This plate closes a quadcopter's frame from below and distributes the battery's current. Datum: its centre, with x toward the two ends.

- Four arms at 45°, 135°, 225° and 315°. Each stands on two feet, 7.5 mm square, with M2.5 threads 55 mm out and 11.5 mm either side of the arm's line.
- Current: 12 A continuous and 17 A peak to each arm, at up to 12.6 V. Wires are soldered on. The battery has no protection of its own, so the plate's upper face carries a 30 A fuse for each arm, and five resettable 0.5 A fuses for the thin wires: one for each arm's lights and one for the voltage sensing.
- A battery 33 mm wide (x) and 102 mm long (y) hangs underneath, held by a strap 20 x 1.2 mm round plate and battery. Its two 3.6 mm leads pass x = ±6, y = 33 and need strain relief by a 2.5 mm tie. Hook and loop tape between plate and battery, 25 x 75 mm and centred at y = -10, keeps the battery from sliding lengthwise.
- A receiver, 25 x 54 mm, is taped on at x = 69.5, y = 5. Its pad, 22 x 28 mm, lies at y = 0.
- 200 g of payload is fastened at x = -69 and sees 3 g.
- 5,000 a year.

The plate has to carry both load and current, so circuit-board laminate does both jobs: FR4, 1.6 mm, with heavy copper, routed to shape. No mould is needed.

The outline is 180 x 113 mm: a body that reaches the arms' eight screws, and a 56 mm wide tab at each end for receiver and payload. The receiver overhangs its tab by 5 + 27 - 28 = 4 mm, but its pad lies wholly on it. Each tab has two slots, 30 x 4 mm, so payloads of different lengths can be screwed or strapped on.

The payload pulls 0.2 x 9.81 x 3 = 5.9 N. The weak section is at x = 47, where the strap's window and two screw holes leave 40 mm of width: 5.9 x 22 / (40 x 1.6² / 6) = 8 MPa, which is little for FR4.

The strap's windows are 11.5 x 30 mm and start at x = 39.5. Two small slots at x = ±9, y = 33 take the tie over the battery leads. Screw holes are 2.9 mm. Further windows and slots open the middle.

The part in build123d (millimetres):

```python
"""Bottom plate."""

import functools
import math
from build123d import *

ARM_ANGLES = (45, 135, 225, 315)  # two white arms, two red ones
OUTER_HOLES = [(55, -11.5), (55, 11.5)]
PLATE_T = 1.6
PLATE_HOLE_D = 2.9
LOBE_R = 60
DECK_L, DECK_W, TAB_W, TAB_CORNER = 180, 113, 56, 4
TAB_SLOT, TAB_SLOT_AT = (30, 4), (69, 16.7)
SIDE_WINDOW, SIDE_WINDOW_X = (11.5, 30, 2), 45.25  # the strap's way
NEAR_WINDOW, NEAR_WINDOW_Y = (31, 12, 4), -42
FAR_WINDOW, FAR_WINDOW_Y = (31, 10, 2), 45.5
ARM_WINDOW, ARM_WINDOW_R = (11, 11, 1.5), 50
DECK_SLOTS = [(38, 0), (28, -9), (28, 9)]  # length, y
DECK_SLOT_W = 3.4
RELIEF_SLOT, RELIEF_AT = (4.4, 1.8), (9, 33)  # for the tie that relieves the pack's leads


def turned(points, angle):
    return [tuple(Vector(*p).rotate(Axis.Z, angle))[:2] for p in points]


def outline(points):
    with BuildSketch() as sketch:
        with BuildLine():
            Polyline(*points, close=True)
        make_face()
    return sketch.sketch


@functools.cache
def make_bottom_plate():
    diagonal = LOBE_R * math.sqrt(2)
    quarter = [(DECK_L / 2, TAB_W / 2 - TAB_CORNER), (DECK_L / 2 - TAB_CORNER, TAB_W / 2), (diagonal - TAB_W / 2, TAB_W / 2), (diagonal - DECK_W / 2, DECK_W / 2)]
    half = quarter + [(-x, y) for x, y in reversed(quarter)]
    with BuildPart() as plate:
        with BuildSketch() as plan:
            add(outline(half + turned(half, 180)))
            fillet(plan.vertices().filter_by(lambda v: abs(v.Y) > DECK_W / 2 - 1), 10)
            fillet(plan.vertices().filter_by(lambda v: abs(abs(v.X) - quarter[2][0]) < 0.1), 3)
            with GridLocations(2 * TAB_SLOT_AT[0], 2 * TAB_SLOT_AT[1], 2, 2):
                SlotOverall(*TAB_SLOT, mode=Mode.SUBTRACT)
            with GridLocations(2 * SIDE_WINDOW_X, 0, 2, 1):
                RectangleRounded(*SIDE_WINDOW, mode=Mode.SUBTRACT)
            with Locations((0, NEAR_WINDOW_Y)):
                RectangleRounded(*NEAR_WINDOW, mode=Mode.SUBTRACT)
            with Locations((0, FAR_WINDOW_Y)):
                RectangleRounded(*FAR_WINDOW, mode=Mode.SUBTRACT)
            with PolarLocations(ARM_WINDOW_R, len(ARM_ANGLES), ARM_ANGLES[0]):
                RectangleRounded(*ARM_WINDOW, mode=Mode.SUBTRACT)
            for length, y in DECK_SLOTS:
                with Locations((0, y)):
                    SlotOverall(length, DECK_SLOT_W, mode=Mode.SUBTRACT)
            with Locations((0, RELIEF_AT[1])), GridLocations(2 * RELIEF_AT[0], 0, 2, 1):
                SlotOverall(*RELIEF_SLOT, rotation=90, mode=Mode.SUBTRACT)
        extrude(amount=PLATE_T, dir=(0, 0, 1))
        with Locations(*[p for angle in ARM_ANGLES for p in turned(OUTER_HOLES, angle)]):
            Hole(PLATE_HOLE_D / 2)
    return plate.part


result = make_bottom_plate()
```
